At the front of a cart, a low ledge roofs a laser scanner and carries the occasional foot. This part is the ledge's top. Datum: the chassis' front face on the centre line, x forward; heights from the ground.

- An upright rim, welded to the chassis, ends at 106 mm height. Its outer face runs 145 mm out and 630 mm across, with 80 mm corner radii.
- A rubber contact edge is bonded round the outside afterwards, up to 112 mm. It needs a smooth face over its whole height.
- The scanner weighs 0.7 kg and hangs from this part by two ears, 6 mm thick, with M5 holes at (62, ±62).
- A person may stand on it: 1 kN on a strip 100 mm wide.
- 40 a year.

The rim already gives the outline, so a flat plate on top of it is enough: S235, laser-cut, 145 × 630 mm with 80 mm corners. Its edge is flush with the rim, and the contact edge bonds to one continuous face.

It is 6 mm thick, which fills the height from 106 to 112 mm. Taken as a strip 100 mm wide that spans 139 mm to the rim, a 1 kN foot gives 1,000 × 139/4/(100 × 6²/6) = 58 MPa. Four welded edges make it better than that.

The scanner's two M5 threads are cut straight into the plate. A 12 mm screw passes the 6 mm ear and fills the thread without standing out on top, where it would trip a foot. The plate is painted after welding.

The part in build123d (millimetres):

```python
"""Step."""

from build123d import *

SIDE_T = 6
STEP_L = 165
STEP_W = 670
LEDGE_TOP = 112
LEDGE_R = 100
BUMPER_T = 20
SCANNER = (106, 106, 80)
SCANNER_AT = 62
X, Y, Z = Vector(1, 0, 0), Vector(0, 1, 0), Vector(0, 0, 1)
DOWN = (Align.CENTER, Align.CENTER, Align.MAX)
CUT = Mode.SUBTRACT


def at(x=0, y=0, z=0, out=Z):
    """A place whose own z points along out."""
    return Plane((x, y, z), Y if abs(out.X) > 0.9 else X, out).location


def on(frame, places):
    return [frame * place for place in places]


def shape(plane, *corners):
    """A polygon on a plane; a corner (u, v, radius) is rounded."""
    points = [c[:2] for c in corners]
    anticlockwise = sum(a[0] * b[1] - a[1] * b[0] for a, b in zip(points, points[1:] + points[:1])) > 0
    with BuildSketch(plane) as outline:
        Polygon(*(points if anticlockwise else points[::-1]), align=None)
        for u, v, radius in (c for c in corners if len(c) == 3):
            fillet(outline.vertices().sort_by_distance((u, v, 0))[0], radius)
    return outline.sketch


def plate(thickness, *corners, plane=Plane.XY):
    """A polygon, thickened along its plane's normal."""
    extrude(shape(plane, *corners), thickness, dir=plane.z_dir)


def grid(xs, ys, z=0, out=Z):
    return [at(x, y, z, out) for x in xs for y in ys]


def both(size):
    return -size, size


def holes(places, diameter, depth):
    """Holes that sink from their places. Threads are drawn at their major diameter."""
    with Locations(*places):
        Cylinder(diameter / 2, depth, align=DOWN, mode=CUT)


SCANNER_SEAT = at(SCANNER_AT, 0, LEDGE_TOP - SIDE_T, -Z)


def ears(length, out=Z):
    """The two screw holes of a device that lies on its back."""
    return grid([0], both(length / 2 + 9), 0, out)


def ledge_outline(length, width, start, radius, inset=0):
    length, half = length - inset, width / 2 - inset
    return (start, -half), (length, -half, radius), (length, half, radius), (start, half)


length = STEP_L
width = STEP_W

with BuildPart() as top:
    plate(SIDE_T, *ledge_outline(length, width, 0, LEDGE_R - BUMPER_T, BUMPER_T), plane=Plane.XY.offset(LEDGE_TOP - SIDE_T))
    holes(on(SCANNER_SEAT, ears(SCANNER[1])), 5, SIDE_T)

result = top.part
```
